Valves, ejectors and tubes on a robot's vertical stage need a removable cover, 300 a year; positions are x to the right and z up from the middle of the stage's lower end, and depths are forward of its rear face. Behind lies a tray with 41 mm deep edges at x = 210 and from (54, 740) up to (210, 865); at the upper left a panel takes over along a line from (-96, 771) through (-4, 830) to (94, 946) and then straight up, with its left side at x = -96. The contents come 72 mm forward, an energy chain enters from above at x = 155, M4 posts end 80 mm forward at (66, 780), (178, 900) and (196, 1205), a fourth ends 53 mm forward at (-85, 640) and leans 18 degrees to the left, and the stage can be stopped at 175 m/s².

The cover rides on a fast stage, so it is 2 mm aluminium: about 0.6 kg against 1.7 kg in steel. At 175 m/s² it pulls with some 100 N on four M4 screws. Cutting and bending need no tool at 300 a year.

The front lies 82 mm forward, flat on three posts and 8 mm clear of the contents inside. At x = -4 it folds back by 18 degrees, so the fourth post meets it squarely, and a last fold at x = -96 closes the left side.

Flanges on the right and along the sloping lower edge run back to a depth of 42 mm, 1 mm short of the tray's edges, so the two shells close without touching. The top stays open for the chain.

The upper left is cut away along the neighbouring panel with a joint of 1 to 2 mm, so either piece comes off alone.

The part in build123d (millimetres):

```python
"""Top cover."""

import math
from build123d import *

CLEAR = {3: 3.4, 4: 4.5, 5: 5.5, 6: 6.6, 8: 9, 10: 11, 12: 13.5, 16: 18}
SHEET, BEND_R = 2, 2
COVER_Y, COVER_SEAM, COVER_TOP, COVER_RIGHT, COVER_STEP = -82, -42, 1250, 210, 95
CREASE_X, FACET_X, FACET_Y = -4, -96, -52
COVER_LOW, COVER_ELBOW = 693, 865
COVER_FOOT = (54, COVER_LOW + (COVER_ELBOW - COVER_LOW) * (54 - CREASE_X) / (COVER_RIGHT - CREASE_X))
TOP_COVER = [
    [(x, COVER_Y, z) for x, z in [(CREASE_X, COVER_LOW), (COVER_RIGHT, COVER_ELBOW), (COVER_RIGHT, COVER_TOP), (COVER_STEP, COVER_TOP), (COVER_STEP, 945), (CREASE_X, 828)]],
    [(CREASE_X, COVER_Y, COVER_LOW), (CREASE_X, COVER_Y, 828), (FACET_X, FACET_Y, 769), (FACET_X, FACET_Y, 609)],
    [(FACET_X, FACET_Y, 609), (FACET_X, FACET_Y, 769), (FACET_X, -2, 769), (FACET_X, -2, 609)],
    [(COVER_RIGHT, COVER_Y, COVER_ELBOW + 2), (COVER_RIGHT, COVER_Y, COVER_TOP), (COVER_RIGHT, COVER_SEAM, COVER_TOP), (COVER_RIGHT, COVER_SEAM, COVER_ELBOW + 2)],
    [(COVER_FOOT[0], COVER_Y, COVER_FOOT[1]), (COVER_RIGHT, COVER_Y, COVER_ELBOW), (COVER_RIGHT, COVER_SEAM, COVER_ELBOW), (COVER_FOOT[0], COVER_SEAM, COVER_FOOT[1])],
]
COVER_POSTS = [(66, 780), (178, 900), (196, 1205)]
FACET_LEAN = math.atan2(FACET_Y - COVER_Y, CREASE_X - FACET_X)
FACET = Location(Plane((CREASE_X, COVER_Y, 640), x_dir=(-math.cos(FACET_LEAN), math.sin(FACET_LEAN), 0), z_dir=(-math.sin(FACET_LEAN), -math.cos(FACET_LEAN), 0))) * Pos(86, 0)
DOWN = (Align.CENTER, Align.CENTER, Align.MAX)
WAYS = {"+x": (1, 0, 0), "-x": (-1, 0, 0), "+y": (0, 1, 0), "-y": (0, -1, 0), "+z": (0, 0, 1), "-z": (0, 0, -1)}


def spots(way, at, points):
    """Places on the face that looks that way and lies at that coordinate; points are the other two coordinates, in the order x, y, z."""
    k = "xyz".index(way[1])
    return [Location(Plane((*p[:k], at, *p[k:]), x_dir=(0, 1, 0) if k == 0 else (1, 0, 0), z_dir=WAYS[way])) for p in points]


def drill(places, d, depth):
    with Locations(*places):
        Cylinder(d / 2, depth, align=DOWN, mode=Mode.SUBTRACT)


def panels_of(sheet, inward):
    """Sheet metal as a base panel and its flanges, each given by its corners on one face of the sheet; the metal lies inward of the base.
    A flange begins with two points on an edge of an earlier panel. Gives each panel cut back for its bends, with the bend that carries it."""
    def cut_back(corners, point, way, by):
        depth, kept = [(c - point).dot(way) - by for c in corners], []
        for a, b, da, db in zip(corners, corners[1:] + corners[:1], depth, depth[1:] + depth[:1]):
            kept += [a] * (da >= 0) + ([a + (b - a) * (da / (da - db))] if da * db < 0 else [])
        return kept

    panels = [dict(corners=[Vector(p) for p in sheet[0]], normal=Vector(inward))]
    for points in sheet[1:]:
        corners = [Vector(p) for p in points]
        start, along = corners[0], (corners[1] - corners[0]).normalized()
        parent = next(p for p in panels if all(abs((c - p["corners"][0]).dot(p["normal"])) < 1e-6 for c in corners[:2]))
        out = along.cross(parent["normal"])
        out *= -math.copysign(1, sum((c - start).dot(out) for c in parent["corners"]))
        onward = (corners[2] - start - along * (corners[2] - start).dot(along)).normalized()
        angle = math.atan2(onward.dot(parent["normal"]), onward.dot(out))
        setback = (BEND_R + SHEET * (angle > 0)) * math.tan(abs(angle) / 2)
        parent["corners"] = cut_back(parent["corners"], start, -out, setback)
        panels.append(dict(corners=cut_back(corners, start, onward, setback), normal=parent["normal"] * math.cos(angle) - out * math.sin(angle),
                           parent=parent, start=start, along=along, out=out, onward=onward, angle=angle, setback=setback))
    for p in panels[1:]:
        edges = [[(c - p["start"]).dot(p["along"]) for c in corners if abs((c - p["start"]).dot(way) - p["setback"]) < 1e-6]
                 for corners, way in ((p["corners"], p["onward"]), (p["parent"]["corners"], -p["out"]))]
        p["span"] = max(map(min, edges)), min(map(max, edges))
    return panels


def folded(sheet, inward):
    with BuildPart() as part:
        for p in panels_of(sheet, inward):
            extrude(Face(Wire.make_polygon(p["corners"])), SHEET, dir=p["normal"])
            if "parent" in p:
                normal, root = p["parent"]["normal"], p["start"] - p["out"] * p["setback"]
                a, b = [root + p["along"] * s for s in p["span"]]
                centre = a + normal * (BEND_R + SHEET if p["angle"] > 0 else -BEND_R)
                edge = Face(Wire.make_polygon([a, b, b + normal * SHEET, a + normal * SHEET]))
                revolve(edge, Axis(centre, p["out"].cross(normal) * math.copysign(1, p["angle"])), math.degrees(abs(p["angle"])))
    return part.part


INWARD = {"Hood lid": (0, 0, -1), "Hood base": (0, 1, 0), "Chain deck": (0, 0, 1), "Chain outrigger": (0, 0, -1), "Chain holder": (0, -1, 0), "Right wing": (0, 1, 0),
          "Left wing": (0, 1, 0), "Top cover": (0, 1, 0), "Top panel": (0, 1, 0), "Valve tray": (0, -1, 0), "Cabinet box": (0, 0, 1), "Cabinet corner": (0, 1, 0), "Cabinet lid": (0, 0, -1), "Chain tray": (0, 0, 1),
          "Duct strip": (0, 0, -1), "Cover bracket": (0, 0, 1)}

with BuildPart() as cover:
    add(folded(TOP_COVER, INWARD["Top cover"]))
    drill(spots("-y", COVER_Y, COVER_POSTS) + [FACET], CLEAR[4], SHEET)

result = cover.part
```
